Each time a pilot connects a battery, up to 40 N pushes or pulls on the quadcopter's XT60 plug. A cradle below takes half; your clamp on top takes the other 20 N and also seats the radio receiver. 400 a year.

Datum: the middle of the plug's back edge, on its upper face, with distances toward its mouth.

- Plug: 15.5 mm wide. Its upper face has a recess 10 mm wide and 0.7 mm deep, from 2 to 7 mm.
- Two posts, 3.6 mm in diameter, at 10.0 mm, 10.75 mm either side.
- An antenna holder presses down on the clamp round the posts, from 6.8 mm on. It leaves the middle 11 mm free as far as 12.4 mm.
- Receiver: a board 11 x 13 x 1 mm, lying from -2.5 to 10.5 mm, held by tape.

You may use up to 1.5 mm of height between plug and holder. No glue on the plug, please.

The 20 N has to pass from the plug to the posts without glue. A key under the clamp enters the plug's recess: 9.4 x 4.7 mm and 0.7 mm high. Between its rounded corners its edge bears on 8.4 x 0.7 = 5.9 mm², so the pressure is 3.4 MPa, which PA12 carries easily.

The clamp itself is a plate 1 mm thick, 18.2 mm wide over the plug and 27.4 mm wide at the posts. Bores of 3.9 mm slip over them, with a lead-in below. Each post takes 10 N on the 0.7 mm above the lead-in, 3.6 mm wide: about 4 MPa. The holder's pressure keeps the key in its recess.

On top, two side fences and one at the end, 1.2 mm high, locate the receiver with 0.15 mm of play. The board's back end has no fence, so the tape has to hold it down and keep it from sliding back. The end fence is 9 mm wide and stops short of the holder.

A key on one face and fences on the other suit powder printing, which needs no supports.

The model, in OpenSCAD:

```openscad
// Plug clamp. Lies on the battery plug under the antenna holder, which presses the plug into its cradle. The receiver lies between its fences.
//
// z = 0 is the plug's upper face. The plug's back edge lies at y = 46.6, and y runs toward its mouth.

$fn = 96;
eps = 0.01;

print_play = 0.3;  // between a printed piece and what it fits over
lead_in = 0.3;
post_d = 3.6;
sleeve_bore = post_d + print_play;
tail_post = [10.75, 56.6];
tail_x = 13.7;
bay_end = 53.8;  // the plate reaches its full width here
holder_front = [[5.6, 59, 0], [7.4, 53.4, 0], [13.9, 53.4, 0], [13.9, 60.3, 0]];
xt60_w = 15.5;
// the grips in its two broad faces
recess_w = 10;
recess_l = 5;
recess_from = 2;
recess_depth = 0.7;
cradle_wall = 1.2;
clamp_t = 1;
xt60_y = 46.6;
cradle_x = (xt60_w + print_play) / 2 + cradle_wall;
receiver_w = 11;
receiver_l = 13;
receiver_y = 44.1;
fence_t = 1;
fence_h = 1.2;

function xy(p) = [p[0], p[1]];
function unit(v) = v / norm(v);

// The arc of radius r that rounds corner b between a and c.
function corner_arc(a, b, c, r, steps = 24) =
    let (
        u = unit(a - b),
        v = unit(c - b),
        h = acos(u * v) / 2,
        centre = b + unit(u + v) * r / sin(h),
        from = b + u * r / tan(h) - centre,
        start = atan2(from[1], from[0]),
        sweep = sign(cross(v, u)) * (180 - 2 * h)
    )
    [for (i = [0 : steps])
        let (t = start + sweep * i / steps)
        centre + r * [cos(t), sin(t)]];

// A face through the corners, each rounded to its radius.
module outline(corners) {
    n = len(corners);
    polygon([
        for (i = [0 : n - 1])
            each corner_arc(
                xy(corners[(i + n - 1) % n]),
                xy(corners[i]),
                xy(corners[(i + 1) % n]),
                corners[i][2]
            )
    ]);
}

function whole(half) = concat(
    half,
    [for (i = [len(half) - 1 : -1 : 0]) [-half[i][0], half[i][1], half[i][2]]]
);

// Enters the recess in the battery plug's upper face: it takes the clamp's share of the pull and push of the pack's plug.
module plug_key() {
    r = 0.5;
    translate([0, xt60_y + recess_from + recess_l / 2, -recess_depth])
        linear_extrude(recess_depth + eps)
            offset(r = r)
                square([recess_w - 2 * print_play - 2 * r, recess_l - print_play - 2 * r], center = true);
}

// Stands on the plate, centred in x, with its upper edges chamfered.
module fence(w, l) {
    translate([0, 0, clamp_t])
        hull() {
            translate([-w / 2, 0, -eps])
                cube([w, l, fence_h - lead_in + eps]);
            translate([-w / 2 + lead_in, lead_in, -eps])
                cube([w - 2 * lead_in, l - 2 * lead_in, fence_h + eps]);
        }
}

module post_hole() {
    translate([0, 0, -eps]) {
        cylinder(d = sleeve_bore, h = clamp_t + 2 * eps);
        cylinder(r1 = sleeve_bore / 2 + lead_in + eps, r2 = sleeve_bore / 2, h = lead_in + eps);
    }
}

half = [
    [cradle_x, xt60_y, 1],
    [cradle_x, bay_end - 2, 1],
    [tail_x, bay_end, 1.5],
    [tail_x, holder_front[3][1], 1.5]
];

difference() {
    union() {
        linear_extrude(clamp_t)
            outline(whole(half));
        plug_key();
        for (side = [1, -1])
            translate([side * (receiver_w + print_play + fence_t) / 2, xt60_y, 0])
                fence(fence_t, bay_end - 1 - xt60_y);
        translate([0, receiver_y + receiver_l + print_play / 2, 0])
            fence(receiver_w - 2, fence_t);
    }
    for (side = [1, -1])
        translate([side * tail_post[0], tail_post[1], 0])
            post_hole();
}
```
